We need the male half of a lift-off joint between a 40 kg display figure and its post.

Datum: the underside of the figure's 8 mm steel deck, on the post's axis. The deck sits on the post's top. Below the datum the post is a pipe with a 27.7 mm bore, clear for a metre. An M10 clamp screw enters square to the axis, 225 mm below the datum, and can advance to 9 mm from the axis.

The part passes up through the deck. Above it, two 25 mm high rails and an upright plate are welded against its sides. Two keys just under the deck take the twist.

A visitor pulling on the figure bends the joint with 140 N m; allow as much again for the figure's own overhang. The figure must not rock noticeably, and two people must be able to lower it on without aiming carefully. Twenty a year.

Standard 26.9 x 3.2 mm pipe in S355 enters the 27.7 mm bore with 0.8 mm of play. Under both loads together it sees 280,000 ÷ 1,266 mm³ = 221 MPa, below yield at 355 MPa.

Length settles the rocking. With 265 mm inside the post, 0.8 mm of play allows only 0.17° of tilt. Another 45 mm goes up through the deck and leaves 37 mm above it for the welds to rails and plate, so the pipe is 310 mm long.

Both ends are faced and chamfered by 1 mm, inside and out, on the lathe. The lower chamfer alone is too short a lead into the post: a 24.9 mm end finds the 27.7 mm bore only within 1.4 mm of the axis, and two people holding 40 kg would have to aim carefully. So the lower end carries a turned steel nose, tapering from 24.9 to 8 mm over 30 mm, welded on in the chamfer and dressed flush; the figure can start more than 9 mm off the axis. With its nose the part is 340 mm long and reaches 295 mm into the post, which is clear for a metre.

A milled flat, 12.5 mm from the axis, receives the clamp screw 40 mm from the pipe's lower end. It is 12 mm long, 1 mm more than the screw needs each way. It is under 1 mm deep, so 2.2 mm of wall remains. The screw presses the pipe to the far side of the bore and takes up the play.

The model, in build123d:

```python
"""Spigot, its pipe standing on z = 0, 265 mm below the underside of the deck; the nose hangs below.

LOCK_Z, SPIGOT_FOOT and SPIGOT_TOP are heights above the floor; the underside of the deck is at 1105.
"""

from build123d import *

CHAMFER = 0.5
LOCK_Z = 880
SPIGOT_D, SPIGOT_WALL, SPIGOT_FOOT, SPIGOT_TOP = 26.9, 3.2, 840, 1150
SPIGOT_FLAT, SPIGOT_FLAT_W = 12.5, 12  # the lock bolt bears on it, and takes up the play in the post
SPIGOT_NOSE_L, SPIGOT_NOSE_D = 30, 8  # length, and diameter at the tip


def pipe(d, wall, start, end):
    with BuildPart() as tube:
        with BuildSketch(Plane.XY.offset(start)):
            Circle(d / 2)
            if wall:
                Circle(d / 2 - wall, mode=Mode.SUBTRACT)
        extrude(amount=end - start)
    return tube.part


with BuildPart() as spigot:
    add(pipe(SPIGOT_D, SPIGOT_WALL, 0, SPIGOT_TOP - SPIGOT_FOOT))
    chamfer(spigot.edges().filter_by(GeomType.CIRCLE), 2 * CHAMFER)  # the lower one takes the weld of the nose
    Cone(SPIGOT_NOSE_D / 2, SPIGOT_D / 2 - 2 * CHAMFER, SPIGOT_NOSE_L, align=(Align.CENTER, Align.CENTER, Align.MAX))  # leads into the post
    with Locations((0, -SPIGOT_FLAT, LOCK_Z - SPIGOT_FOOT)):
        Box(SPIGOT_D, SPIGOT_D, SPIGOT_FLAT_W, align=(Align.CENTER, Align.MAX, Align.CENTER), mode=Mode.SUBTRACT)

result = spigot.part
```
